- Lid of a litter bin that opens by itself when a robot's claw comes near.
- Datum: the centre of the bin's round mouth, in the plane of its rim. The rim is 154 mm inside and 166 mm outside.
- Hinge axis: level, 98 mm behind the centre and 4 mm below the rim. It runs through a slot 20.6 mm wide, whose floor is 8 mm under the axis. The slot is cut in a block 80 mm wide, which starts 88 mm behind the centre and stands 5 mm over the rim.
- Seen from the front, the right side of the slot has a servo shaft, 4.8 mm across with a flat 1.6 mm from its centre, which looks up when the lid is shut. It reaches about 4.8 mm into the slot and gives 0.12 N m.
- From the other side comes a fixed 4 mm pin, which reaches about 10 mm into the slot.
- Opens 85° in about 0.3 s.
- Rain must run off outside the mouth.
- 40 a year; the shape will probably change after the first season.

The servo sets the weight. A shallow dome with a 2.5 mm wall, 170 mm across and about 32 mm high, weighs some 69 g in PA12. Its weight acts about 92 mm from the hinge, so lifting it takes 0.062 N m, 52% of what the servo gives.

The dome sheds rain and is stiffer than a flat disc of the same wall. Its edge is drawn 0.3 mm over the rim, but the flat has over 2° of play on the servo shaft, so the front sinks onto the rim. The paint on both must be hard before the lid goes on, or it sticks.

Rain sets the width. At 170 mm across, the dome drips 2 mm outside the rim. A dome of 162 mm would end 2 mm short of the rim's outside, so rain would land on the level rim and could creep through the gap into the bin. The wider dome still swings past the hinge's block with 0.8 mm to spare: its edge stays 14.3 mm from the hinge axis, and the block's corners reach 13.5 mm.

A tongue 20 mm wide reaches back into the hinge slot with 0.3 mm on each side. One end has a bore with a flat for the servo shaft, and the other a 4.3 mm hole that turns on the pin. Dome, tongue and both bores are one piece.

Powder printing makes this without a mould, and a new shape costs only a new file. Paint keeps dirt out of the grainy surface.

The model, in CadQuery:

```python
"""Bin lid, shut. z = 0 lies 104 mm under the plane of the rim, and the hinge is toward +y."""

import math

import cadquery as cq

BOND = 0.1
BAND_HIGH = 104
LID_D = 170  # drips 2 mm outside the rim
LID_HIGH = 32
LID_HINGE = (98, 100)
SERVO_FLAT = 1.6


def dome_middle(top, r, z):
    """Halfway along the arc that leaves (0, top) level and ends at (r, z)."""
    half = math.atan2(top - z, r)
    radius = r / math.sin(2 * half)
    return (radius * math.sin(half), top - radius * (1 - math.cos(half)))


def servo_place():
    """The servo's output face; z runs along the hinge toward the lid."""
    return cq.Plane(origin=(12, *LID_HINGE), xDir=(0, 0, 1), normal=(-1, 0, 0))


def flat_bore(place, d, flat):
    """Fits a shaft and its flat, which looks to +x."""
    x = flat + BOND / 4
    half = math.sqrt((d / 2) ** 2 - x**2)
    return cq.Workplane(place).moveTo(x, -half).threePointArc((-d / 2, 0), (x, half)).close()


y, z = LID_HINGE
top = BAND_HIGH + LID_HIGH
edge = BAND_HIGH + 1.5
outer, inner = LID_D / 2, LID_D / 2 - 3.75

lid = (
    cq.Workplane("XZ")
    .moveTo(0, top)
    .threePointArc(dome_middle(top, outer, edge), (outer, edge))
    .lineTo(outer, BAND_HIGH + 0.3)
    .lineTo(inner, BAND_HIGH + 0.3)
    .lineTo(inner, edge)
    .threePointArc(dome_middle(top - 2.5, inner, edge), (0, top - 2.5))
    .close()
    .revolve(360, (0, 0, 0), (0, 1, 0))
)

# tongue
tongue = (
    cq.Workplane("YZ")
    .polyline([(76, z + 4.6), (y - 3, z + 4.6), (y - 3, z), (y + 5.5, z), (y + 2, z + 9), (72, z + 13)])
    .close()
    .extrude(10, both=True)
    .union(cq.Workplane("YZ").center(y, z).circle(6).extrude(10, both=True))
)
lid = lid.union(tongue)

lid = lid.cut(flat_bore(servo_place(), 5, SERVO_FLAT + 0.05).extrude(7))
lid = lid.cut(cq.Workplane("YZ", origin=(-10, y, z)).circle(4.3 / 2).extrude(11))

result = lid
```
